Two of these close the ends of a bicycle's front hub, 100,000 a year. Each is a bearing's outer race and also anchors half of the spokes.

- Datum: hub centre, z outward along the axle.
- Barrel: a tube of 16 mm bore and 19 mm outside, with its end face at z = 31 mm.
- Balls: seven of 4.76 mm on a 16.4 mm circle at z = 36.5 mm, put in from outside.
- Inner cone: a 20.4 mm shoulder reaching z = 42 mm, with spanner flats beyond that must stay free. The axle is 8 mm.
- Spokes: eighteen of 2 mm wire, with hooked ends that enter alternately from either side and pull toward the rim.
- Load: 212 N at each cup from a standing rider, plus bumps.
- Rain; the cone's shoulder is the only cover, so dirt must find a narrow gap.

The race must be hard, and the spoke holes must not be, since hard edges crack under hooked wire. One piece in 16MnCr5 can be both: only the cup is carburised, and the flange stays soft.

It is cold formed. A spigot 0.06 mm over the barrel's bore is pressed in until the flange seats at z = 31 mm. Race and spigot are ground.

The race has a 2.4 mm radius, just over the ball's own. Its mouth is 21.2 mm across and ends at z = 42 mm, level with the cone's shoulder. That leaves a 0.4 mm gap against dirt and keeps the spanner flats clear.

The flange is 48 mm across and 2.66 mm thick. Its eighteen 2.7 mm holes lie on a 40 mm circle, with 4.2 mm of metal between them. Each is countersunk on the side where its spoke bends, so the elbow beds on a slope and not on a sharp edge.

The model, in OpenSCAD:

```openscad
// Front cup.

$fn = 96;

RUN = 0.02;
BARREL_PRESS = 0.06;
FRONT_BALL = 4.76;
FRONT_PITCH = 8.2;
FRONT_BALL_Z = 36.5;
FRONT_THROAT = 5;
FRONT_CUP_IN = 22;
FRONT_CUP_END = 42;
BARREL_BORE = 16;
BARREL_HALF = 31;
SPOKES = 36;
SPOKE_HOLE = 2.7;
SPOKE_SINK = 3.8;
FLANGE_T = 2.66;
FRONT_FLANGE = [20, BARREL_HALF + FLANGE_T / 2];

race = FRONT_BALL / 2 + RUN;
spigot = (BARREL_BORE + BARREL_PRESS) / 2;
rim = FRONT_FLANGE[0] + 4;
flange_top = BARREL_HALF + FLANGE_T;
eps = 0.01;

// Points of a quarter arc, both ends included
function arc(centre, r, start, end, steps = $fn / 4) = [
    for (i = [0 : steps])
        let (a = start + (end - start) * i / steps)
        centre + r * [cos(a), sin(a)]
];

module profile() {
    polygon(concat(
        [
            [FRONT_THROAT, FRONT_CUP_IN],
            [BARREL_BORE / 2 - 0.4, FRONT_CUP_IN],
            [spigot, FRONT_CUP_IN + 1],
            [spigot, BARREL_HALF],
        ],
        arc([rim - 0.5, BARREL_HALF + 0.5], 0.5, -90, 0),
        arc([rim - 0.5, flange_top - 0.5], 0.5, 0, 90),
        arc([13 + 1.5, flange_top + 1.5], 1.5, 270, 180),
        arc([13 - 1, FRONT_CUP_END - 1], 1, 0, 90),
        // The outer race for the balls
        [[FRONT_PITCH + race, FRONT_CUP_END]],
        arc([FRONT_PITCH, FRONT_BALL_Z], race, 0, -90),
        [[FRONT_THROAT, FRONT_BALL_Z - race]]
    ));
}

// A countersunk hole that runs up from its face at z = 0
module spoke_hole() {
    translate([0, 0, -eps]) {
        cylinder(d = SPOKE_HOLE, h = FLANGE_T + 1 + eps);
        cylinder(r1 = SPOKE_SINK / 2 + eps, r2 = 0, h = SPOKE_SINK / 2 + eps);
    }
}

difference() {
    rotate_extrude($fn = 192) profile();

    // A flange's holes, each from the side on which its spoke's elbow lies.
    for (row = [[-1, 0], [1, 720 / SPOKES]]) {
        side = row[0];
        start = row[1];
        for (i = [0 : SPOKES / 4 - 1])
            rotate(start + i * 360 / (SPOKES / 4))
                translate([FRONT_FLANGE[0], 0, FRONT_FLANGE[1] + side * FLANGE_T / 2])
                    rotate([side > 0 ? 180 : 0, 0, 0])
                        spoke_hole();
    }
}
```
